This is the frame of a belt-driven linear axis for dry halls, 200 a year, 930 mm between its two 80 mm wide end plates; on supports 800 mm apart it may sag 0.1 mm under 2,370 N. Measured from its underside and centreline, it carries a 20 mm wide ball rail with its foot at 199.5 mm and sixteen M5 screws at 60 mm pitch, reaching 8 mm below the foot, and a 32 mm belt returns through it between 165 and 170 mm and must be threaded from the end. Each end takes two M8 screws 20 mm up and two 9.9 mm pins 180 mm up, 40 mm deep, all 20 mm off centre; a 14.9 mm barrel crosses each pin from the side, 28 mm from the end; its shoulder lies 29 mm in and needs a floor 0.5 mm deeper to stop on, and its nose, which reaches 32.5 mm in and has a flat 5.2 mm below the barrel's axis, needs a ledge under that flat against turning; machines grip it with 10 mm slot T-nuts at 40 mm pitch, some added at the back after the ends are on.

The sag limit and the narrow end plates call for a tall section, so the beam is 80 x 200 mm on edge. With about 2,000 cm⁴ it bends 0.02 mm. Slots, chambers and core holes run its full length, which suits an extrusion in 6063-T6, sawn and then milled at the ends and rail seat.

Slot walls are 2.8 mm and the outer skin 3 mm, but the top is 9 mm, because the M5 rail screws need their thread there. A seat 20.1 mm wide and 0.5 mm deep sets the rail straight. The belt gets its own duct, 39 x 8.4 mm, so that a pushed end cannot stray into a chamber.

The core holes lie on a 40 mm grid behind the slots. The lowest are tapped M8 and the top ones opened to 10 mm for the pins. A 28 x 19.5 mm window at mid-length lets T-nuts into the lowest back slot.

CAD program (FreeCAD, mm):

```python
"""Beam."""

import math
import FreeCAD as App
import Part
from FreeCAD import Vector

STROKE = 600
HEIGHT = 251
WIDTH = 80  # of beam, end plates and heads
CARRIAGE_L = 300
BUMPER_L = 15
BEAM_L = STROKE + CARRIAGE_L + 2 * BUMPER_L
LEAD = 0.5  # lead-in chamfer of bores and shaft ends
EDGE = 0.3
TAP_DRILL = {4: 3.3, 5: 4.2, 6: 5, 8: 6.8, 10: 8.5}
DRILL_ANGLE = 140
BEAM_H = 200
BEAM_R = 1.5
GRID = 40  # pitch of slots and core holes
SLOT_MOUTH, SLOT_LIP, SLOT_W, SLOT_FLOOR, SLOT_DEEP, SLOT_R = 10.4, 4.2, 20, 13, 11.3, 0.8  # for slot 10 T-nuts
SLOT_STEP_W, SLOT_STEP, SLOT_STEP_R = 12.4, 1, 0.4  # the rebate in each slot's mouth
NUT_WINDOW_L, NUT_WINDOW_W, NUT_WINDOW_R, NUT_WINDOW_DEEP = 28, 19.5, 5, 5.5  # lets T-nuts into the lowest slot of the back
SKIN, SLOT_WALL, LAND, WEB = 3, 2.8, 9, 4  # walls of the chambers
CORNER_BOSS_R, BOSS_R = 7, 10.2  # round the core holes
DUCT_W, DUCT_H, DUCT_R = 39, 8.4, 4  # leads the belt's return strand from one end plate's window to the other's
CORNER_VOID, CORNER_VOID_IN = 4.6, 5.2  # diameter, and distance from the faces
CORE_Y = GRID / 2
CORE_Z = [GRID / 2 + GRID * k for k in range(BEAM_H // GRID)]
SEAT_W, SEAT_DEEP = 20.1, 0.5  # the rail's seat
FOOT_THREAD = 22
BARREL_X = 28  # from the beam's end
BARREL_HOLE = 15
BARREL_SEAT = 29.5
ANCHOR_HOLE = 10
ANCHOR_HOLE_L = 44
HEAD = 99
AXIS_Z = HEIGHT - HEAD / 2
WINDOW_OFF = 34
DUCT_Z = AXIS_Z - WINDOW_OFF
RAIL_L = BEAM_L - 2
RAIL_PITCH = 60
RAIL_HOLES = int(RAIL_L // RAIL_PITCH) + 1
RAIL_Z = BEAM_H - SEAT_DEEP
SIDES = (-1, 1)
DOWN = Vector(0, 0, -1)


def facing(x, y, z, normal):
    """The place of a hole's mouth or a screw's seat; its z points out of the metal."""
    return App.Placement(Vector(x, y, z), App.Rotation(Vector(0, 0, 1), Vector(*normal))).toMatrix()


def drilled(d, depth, mouth):
    """What a drill takes out of a blind hole, point included, with a chamfered mouth."""
    point = d / 2 / math.tan(math.radians(DRILL_ANGLE / 2))
    top = Part.makeCone(d / 2 + mouth, d / 2, mouth, Vector(0, 0, 0), DOWN)
    bore = Part.makeCylinder(d / 2, depth - mouth, Vector(0, 0, -mouth), DOWN)
    tip = Part.makeCone(d / 2, 0, point, Vector(0, 0, -depth), DOWN)
    return top.multiFuse([bore, tip])


def lengthwise(shape):
    """The edges that run the whole length of the beam."""
    return [e for e in shape.Edges if abs(e.Length - BEAM_L) < 1e-6]


def centred_box(w, h, y):
    """A bar as long as the beam, its section centred on (0, y)."""
    return Part.makeBox(w, h, BEAM_L, Vector(-w / 2, y - h / 2, 0))


def t_slot(wall=0):
    """A slot with its mouth on y = 0, open toward +y; with wall, the metal round it."""
    slope = (SLOT_W - SLOT_FLOOR) / 2
    half = [(SLOT_STEP_W / 2, 0), (SLOT_STEP_W / 2, -SLOT_STEP), (SLOT_MOUTH / 2, -SLOT_STEP), (SLOT_MOUTH / 2, -SLOT_LIP),
            (SLOT_W / 2, -SLOT_LIP), (SLOT_W / 2, slope - SLOT_DEEP), (SLOT_FLOOR / 2, -SLOT_DEEP)]
    if wall:
        miter = wall * math.tan(math.radians(45 / 2))
        half = [(SLOT_W / 2 + wall, wall), (SLOT_W / 2 + wall, slope - SLOT_DEEP - miter),
                (SLOT_FLOOR / 2 + miter, -SLOT_DEEP - wall)]
    points = [Vector(-x, y, 0) for x, y in half] + [Vector(x, y, 0) for x, y in half[::-1]]
    slot = Part.Face(Part.makePolygon(points + points[:1])).extrude(Vector(0, 0, BEAM_L))
    if not wall:
        slot = slot.makeFillet(SLOT_R, [e for e in lengthwise(slot) if e.CenterOfMass.y < -2 * SLOT_STEP])
        slot = slot.makeFillet(SLOT_STEP_R, [e for e in lengthwise(slot) if abs(e.CenterOfMass.y + SLOT_STEP) < 1e-6])
    return slot


def beam_section():
    """The beam's section in XY, extruded to the beam's length along +z."""
    places = [(side * WIDTH / 2, z, -side * 90) for side in SIDES for z in CORE_Z]
    places += [(side * CORE_Y, z, turn) for side in SIDES for z, turn in ((0, 180), (BEAM_H, 0))]
    slots = [App.Placement(Vector(x, y, 0), App.Rotation(Vector(0, 0, 1), turn)).toMatrix() for x, y, turn in places]
    slot, slot_wall = t_slot(), t_slot(SLOT_WALL)

    bosses = [Part.makeCylinder(CORNER_BOSS_R, BEAM_L, Vector(CORE_Y, z, 0)) for z in (CORE_Z[0], CORE_Z[-1])]
    bosses += [Part.makeCylinder(BOSS_R, BEAM_L, Vector(CORE_Y, z, 0)) for z in CORE_Z[1:-1]]
    bosses += [boss.mirror(Vector(0, 0, 0), Vector(1, 0, 0)) for boss in bosses]
    walls = [slot_wall.transformed(place) for place in slots] + bosses
    walls.append(centred_box(DUCT_W + 2 * SLOT_WALL, DUCT_H + 2 * SLOT_WALL, DUCT_Z))
    walls += [centred_box(GRID, WEB, z) for z in CORE_Z[1:-1]]
    chambers = centred_box(WIDTH - 2 * SKIN, BEAM_H - 2 * LAND, BEAM_H / 2).cut(walls).removeSplitter()

    section = centred_box(WIDTH, BEAM_H, BEAM_H / 2)
    section = section.makeFillet(BEAM_R, lengthwise(section))
    section = section.cut([slot.transformed(place) for place in slots])
    mouths = []
    for e in lengthwise(section):
        x, y = abs(e.CenterOfMass.x), e.CenterOfMass.y
        if x < WIDTH / 2 - 2 * BEAM_R or 2 * BEAM_R < y < BEAM_H - 2 * BEAM_R:
            if min(WIDTH / 2 - x, y, BEAM_H - y) < 1e-6:
                mouths.append(e)
    section = section.makeFillet(SLOT_STEP_R, mouths)

    hollows = [chamber.makeFillet(SLOT_R, lengthwise(chamber))
               for chamber in sorted(chambers.Solids, key=lambda s: s.Volume)[-5:]]
    duct = centred_box(DUCT_W, DUCT_H, DUCT_Z)
    hollows.append(duct.makeFillet(DUCT_R, lengthwise(duct)))
    for side in SIDES:
        hollows += [Part.makeCylinder(TAP_DRILL[8] / 2, BEAM_L, Vector(side * CORE_Y, z, 0)) for z in CORE_Z]
        hollows += [Part.makeCylinder(CORNER_VOID / 2, BEAM_L, Vector(side * (WIDTH / 2 - CORNER_VOID_IN), z, 0))
                    for z in (CORNER_VOID_IN, BEAM_H - CORNER_VOID_IN)]
    return section.cut(hollows)


section, anchor_hole = beam_section(), drilled(ANCHOR_HOLE, ANCHOR_HOLE_L, mouth=LEAD)

# x, y, z of the section become y, z, x of the beam
beam = section.transformed(App.Placement(Vector(-BEAM_L / 2, 0, 0), App.Rotation(Vector(1, 1, 1), 120)).toMatrix())

# the rail's seat and threads
beam = beam.cut(Part.makeBox(BEAM_L, SEAT_W, SEAT_DEEP, Vector(-BEAM_L / 2, -SEAT_W / 2, RAIL_Z)))
beam = beam.cut([Part.makeCylinder(5 / 2, LAND, Vector((k - (RAIL_HOLES - 1) / 2) * RAIL_PITCH, 0, RAIL_Z), DOWN)
                 for k in range(RAIL_HOLES)])

corners = [(end, side) for end in SIDES for side in SIDES]
foot_hole = Part.makeCylinder(8 / 2, FOOT_THREAD, Vector(0, 0, 0), DOWN)
beam = beam.cut([foot_hole.transformed(facing(end * BEAM_L / 2, side * CORE_Y, CORE_Z[0], (end, 0, 0)))
                 for end, side in corners])
beam = beam.cut([anchor_hole.transformed(facing(end * BEAM_L / 2, side * CORE_Y, CORE_Z[-1], (end, 0, 0)))
                 for end, side in corners])

barrel_hole = Part.makeCone(BARREL_HOLE / 2 + EDGE, BARREL_HOLE / 2, EDGE, Vector(0, 0, 0), DOWN)
barrel_hole = barrel_hole.fuse(Part.makeCylinder(BARREL_HOLE / 2, BARREL_SEAT - EDGE, Vector(0, 0, -EDGE), DOWN))
beam = beam.cut([barrel_hole.transformed(facing(end * (BEAM_L / 2 - BARREL_X), side * WIDTH / 2, CORE_Z[-1], (0, side, 0)))
                 for end, side in corners])

nut_window = Part.makeBox(NUT_WINDOW_L, NUT_WINDOW_DEEP, NUT_WINDOW_W,
                          Vector(-NUT_WINDOW_L / 2, WIDTH / 2 - NUT_WINDOW_DEEP, CORE_Z[0] - NUT_WINDOW_W / 2))
nut_window = nut_window.makeFillet(NUT_WINDOW_R, [e for e in nut_window.Edges if abs(e.BoundBox.YLength - NUT_WINDOW_DEEP) < 1e-3])
beam = beam.cut(nut_window)

result = beam.removeSplitter()
Part.show(result)
```
